The last deck of a stacked rotary switch is open at the back; this piece closes it and supports the end of the cam. All positions are from the point where the axis meets the deck's rear face.

- Cam: turns 60° either way. Its rear end, 0.15 mm ahead, has a 5.2 mm bore, 2.95 mm deep, and no other support.
- Terminals: four live edges, 1 mm thick, stand out 1.4 mm, at 8.5 to 9.5 mm sideways and 4.6 to 12.6 mm up or down.
- Deck tongues: four, 0.85 mm high, 9.8 to 17.75 mm sideways and 4.55 to 5.45 mm up or down.
- Wires up to 2.8 mm thick run up and down behind crosswise screws, whose shanks lie 2.45 mm ahead. Wire clamps reach 0.6 mm past the deck, 9.5 to 15 mm sideways.
- Two tie bars pass from 12.4 mm outward: 6.6 mm wide as far as 17.75 mm, then 5.6 mm wide to 18.9 mm. Their heads, 10 mm wide and starting at 9 mm, press on the rear.
- Room: 50 x 50 mm, 12 mm deep.
- No finger may reach live metal; flame-retardant.
- 100,000 a year.

This cover has to insulate four live edges, carry a cam and take the clamping of two tie bars. PA6-GF30 V0 does all three: it insulates, is stiff under the bars' heads and does not feed a flame. Injection moulding forms the grooves and the bearing in one piece.

- **Plate, 2.5 mm thick:** the terminals' grooves are 1.5 mm deep, which leaves 1 mm of solid plastic behind live metal.
- **Grooves, 1.3 mm wide:** they hold the 1 mm terminal edges upright when the screws are tightened. Further recesses take the deck's tongues. The solid band between the upper and lower tongues has 0.1 mm play a side, which locates the cover and puts a step in the seam.
- **Wire recesses, 0.8 mm deep:** the lane grows from 2.45 to 3.25 mm, so a 2.8 mm wire fits. The clamps' edges also clear.
- **Pin, 4.9 mm across and 2.8 mm long:** it runs in the cam's bore with 0.15 mm a side. A 2.8 mm hole from behind, 3.5 mm deep, cores the thick root and leaves 5.3 - 3.5 = 1.8 mm at the tip.
- **Side notches:** the tie bars pass through, and their wider heads bear on the plate round them.

The model, in build123d:

```python
"""Rear cover."""

from build123d import *

PLAY = 0.15  # a side, in bearings, and between moulded walls and what they hold
SLIP = 0.1  # a side, in seats
WALL = 1.8
BODY_D = 46.5
BODY_W = 38
SKIN = 1.1
POCKET_X = 9.5
SHROUD_X = 15
WING_DEPTH, WING_TOP, WING_STEP = 1.5, 13.2, 0.8  # recesses in the front face
LAND_X = 13  # a land in each recess holds the rear edge of the terminal ahead
TONGUE_T = 0.9
COVER_T = 2.5
STRIP_W = 5.6
BAR_W = 6.6
BAR_X = 12.4
CAM_BORE = 2.8
SPLINE_ROOT = 5
PLUG_L = 2.8
STRIP_T = 1
FOOT_Y = 4.6
CHANNEL_Y = BAR_W / 2 + PLAY
WING_Y = FOOT_Y - PLAY
SLOT_X = POCKET_X - STRIP_T - PLAY
UNDER_FACE = (Align.CENTER, Align.CENTER, Align.MAX)


def quarters(x0, x1, y0, y1, mode=Mode.ADD):
    """Sketches a rectangle and its mirror images about both axes."""
    with GridLocations(x0 + x1, y0 + y1, 2, 2):
        Rectangle(x1 - x0, y1 - y0, mode=mode)


def body_outline():
    with BuildSketch() as outline:
        Circle(BODY_D / 2)
        Rectangle(BODY_W, BODY_D + 2, mode=Mode.INTERSECT)
        quarters(BAR_X - PLAY, BODY_W / 2 - SKIN, 0, CHANNEL_Y, Mode.SUBTRACT)
        quarters(BAR_X, BODY_W, 0, STRIP_W / 2 + PLAY, Mode.SUBTRACT)
    return outline.sketch


def front_recesses():
    """In each deck and in the rear cover: they take the tongues, terminals and wires of the piece ahead."""
    with BuildPart() as recesses:
        with BuildSketch():
            quarters(SLOT_X, BODY_W / 2 - SKIN, WING_Y, WING_TOP)
            quarters(POCKET_X + PLAY, LAND_X, WING_Y + TONGUE_T + 2 * SLIP, WING_TOP, Mode.SUBTRACT)
        extrude(amount=WING_DEPTH)
        with BuildSketch():
            quarters(POCKET_X, SHROUD_X, WING_Y, BODY_D / 2)
        extrude(amount=WING_STEP)
    return recesses.part


with BuildPart() as cover:
    extrude(body_outline(), COVER_T)
    add(front_recesses(), mode=Mode.SUBTRACT)
    Cylinder(SPLINE_ROOT / 2 + SLIP - PLAY, PLUG_L, align=UNDER_FACE)  # bearing of the last cam
    with Locations((0, 0, COVER_T)):
        Hole(CAM_BORE / 2, COVER_T + PLUG_L - WALL)

result = cover.part
```
